While a breaker's springs are charged, a chain wheel turns the cam shaft through this pivoting dog. Just past dead centre the dog must let go.

Datum: the shaft's axis. Angles are from the dog's stud, positive against the rotation.

- Stud: radius 35 mm, journal 8.94 mm, with 6.4 mm between wheel and stud head.
- Chain wheel: a tooth with a radial driving face, from radius 19 to 24.5 mm at 52.3°, with a 1.6 mm fillet at its hub of radius 19 mm.
- Torque through the dog: up to 42 N m.
- Release: a fixed 8 mm bar at radius 48 mm. The dog must be free of the tooth when the bar is about 33° ahead of the stud.
- A light tension spring, anchored at radius 37.7 mm and +50.3°, must swing it back in.
- 20,000 cycles; 800 dogs a year.

The push should neither throw the dog out nor jam it, so its line has to pass through the stud. That happens at radius 35 x cos 52° = 21.5 mm. The nose therefore has a radial face from 21 to 25 mm, and the force there is 42 N m / 21.5 mm = 1.95 kN. Its inner corner at 19.3 mm just clears the hub.

Opposite the nose, a tail reaches out to about 48 mm from the shaft. The fixed bar meets its slanted edge and swings the nose outward, past the tooth's tip at 24.5 mm. An ear with a 3 mm hole, 10 mm from the stud, takes a pin for the spring.

The dog is 6 mm thick, with 0.4 mm of side play, and its 9 mm bore bears with 1,950 / (9 x 6) = 36 MPa. Nose, tail and bore all rub under load, so it is milled from 16MnCr5 and case hardened, and the bore is ground afterwards.

The part in build123d (millimetres):

```python
"""Drive dog. The chain wheel's tooth pushes its nose; the release bar presses its tail at the end of the charge.
Drawn about its stud: the shaft's axis lies at y = -35, z = 0, and the rotation carries the stud toward -z"""

import math
from build123d import *

def arm(centre, length, angle):
    return centre[0] + length * math.cos(math.radians(angle)), centre[1] + length * math.sin(math.radians(angle))


def seen_from(centre, point):
    return point[0] - centre[0], point[1] - centre[1]


O = (0, 0)
RIGHT = (1, 0, 0)
BACK = (0, 1, 0)
UP = (0, 0, 1)
DOG_RADIUS = 35
DOG_NOSE = 52
DOG_EAR = (0, 10)


def corner(before, here, after):
    """Start, middle and end of the arc that rounds a corner (u, v, radius)."""
    a, b, c = (Vector(*p[:2]) for p in (before, here, after))
    back, on = (a - b).normalized(), (c - b).normalized()
    half = math.radians(back.get_angle(on)) / 2
    reach = here[2] / math.tan(half)
    return [b + back * reach, b + (back + on).normalized() * (here[2] / math.sin(half) - here[2]), b + on * reach]


def outline(*points):
    """A closed outline; a third number rounds that corner."""
    corners = [corner(points[k - 1], p, points[(k + 1) % len(points)]) if len(p) > 2 and p[2] else [Vector(*p[:2])] for k, p in enumerate(points)]
    with BuildSketch() as sketch:
        with BuildLine():
            for here, following in zip(corners, corners[1:] + corners[:1]):
                if len(here) == 3:
                    ThreePointArc(*here)
                if (following[0] - here[-1]).length > 1e-6:
                    Line(here[-1], following[0])
        make_face()
    return sketch.sketch


SKETCH_PLANES = {"X": (Plane.YZ, RIGHT), "Y": (Plane.XZ, BACK), "Z": (Plane.XY, UP)}


def pad(axis, sketch, start, end, mode=Mode.ADD):
    plane, way = SKETCH_PLANES[axis]
    extrude(Pos(Vector(way) * min(start, end)) * (plane * sketch), abs(end - start), dir=way, mode=mode)


def boss(axis, d, start, end, spots=(O,), mode=Mode.ADD):
    with BuildSketch() as circles:
        with Locations(*spots):
            Circle(d / 2)
    pad(axis, circles.sketch, start, end, mode)


def drill(axis, d, start, end, spots=(O,)):
    boss(axis, d, start, end, spots, Mode.SUBTRACT)


nose = [seen_from((DOG_RADIUS, 0), arm(O, r, DOG_NOSE - back)) for r, back in ((25, 0), (21, 0), (19.3, 6))]
ear = (DOG_EAR[0] + 3.5, DOG_EAR[1] + 3, 3)
with BuildPart() as dog:
    pad("X", outline((-8, 0, 4), (-4, -12, 6), (-4, -25, 1.5), (-1, -27, 1.5), (10, -19.5, 4), (7.5, -4, 4), (7, 4, 4), ear, *nose), 0, 6)
    drill("X", 9, 0, 6)
    drill("X", 3, 0, 6, [DOG_EAR])

result = dog.part
```
